Design the gear on the motor shaft of a small screw drive. Five drives go into each prosthetic hand, so we need 5,000 a year, all alike.

It turns a second gear at 1:1, on an axis 10 mm away. That gear will be cut to your tooth form.

Motor shaft: Ø3, with a flat 1 mm from the axis over its last 3 mm. The shaft end is the datum; the housing's face lies 3.3 mm behind it.

Room:
- In some drives a Ø12 bearing sits on the other axis, from 2.3 mm behind the datum back to the housing.
- In one drive, links slide past 5.65 mm from the motor axis on both sides.

Torque is 55 mN m at most, at up to 1,660 rpm, in grease. It reverses, so keep backlash small.

A 1:1 pair on 10 mm centres needs a pitch diameter of 10 mm. The links limit the tip radius to 5.65 mm. Module 0.5 with 20 teeth gives 5.5 mm and clears them.

The tooth force is 55 mN m / 5 mm = 11 N. Teeth 2 mm wide see about 11 / (2 × 0.5 × 0.32) = 34 MPa, which is low for 303 stainless. The width comes from the bearing: 2 mm leaves 0.3 mm in front of it. Behind the teeth only a slim hub of Ø5.96 goes on, 1 mm clear of the bearing's rim. It brings the grip on the shaft to the full 3 mm.

The bore is a D, 0.04 mm over the shaft, so the flat carries the torque and retaining compound fills the gap. Each tooth is thinned by 0.05 mm for backlash. The blank is turned, the D broached and the teeth hobbed.

The model, in CadQuery:

```python
"""Motor pinion."""

import math
import cadquery as cq

MODULE, TEETH, GEAR_W, TOOTH_W, GEAR_HUB_D, BACKLASH = 0.5, 20, 3, 2, 6, 0.05
CENTRES = MODULE * TEETH
SHAFT_D = 3
SHAFT_FLAT = 1
PLAY = 0.04


def radial(length, degrees):
    a = math.radians(degrees)
    return length * math.cos(a), length * math.sin(a)


def gear_outline():
    """Involute teeth of 20 degrees."""
    pitch = CENTRES / 2
    base, root, tip = pitch * math.cos(math.radians(20)), pitch - 1.25 * MODULE, pitch + MODULE

    def half(r):
        roll = [math.tan(a) - a for a in (math.radians(20), math.acos(base / max(r, base)))]
        return math.degrees((math.pi * MODULE / 2 - BACKLASH) / 2 / pitch + roll[0] - roll[1])

    outline = cq.Workplane("XY").moveTo(*radial(root, -half(root)))
    for k in range(TEETH):
        a = 360 * k / TEETH
        up, down = ([radial(r, a + s * half(r)) for r in (root, base, pitch, tip)] for s in (-1, 1))
        if k:
            outline = outline.lineTo(*up[0])
        outline = (
            outline.lineTo(*up[1])
            .threePointArc(up[2], up[3])
            .lineTo(*down[3])
            .threePointArc(down[2], down[1])
            .lineTo(*down[0])
        )
    return outline.close()


hub = cq.Workplane("XY").circle((GEAR_HUB_D - PLAY) / 2).extrude(GEAR_W)

bore_r = (SHAFT_D + PLAY) / 2
flat_x = SHAFT_FLAT + PLAY / 2
flat_y = math.sqrt(bore_r**2 - flat_x**2)
bore = (
    cq.Workplane("XY")
    .moveTo(flat_x, flat_y)
    .threePointArc((-bore_r, 0), (flat_x, -flat_y))
    .close()
    .extrude(GEAR_W)
)

result = gear_outline().extrude(TOOTH_W).union(hub).cut(bore)
```
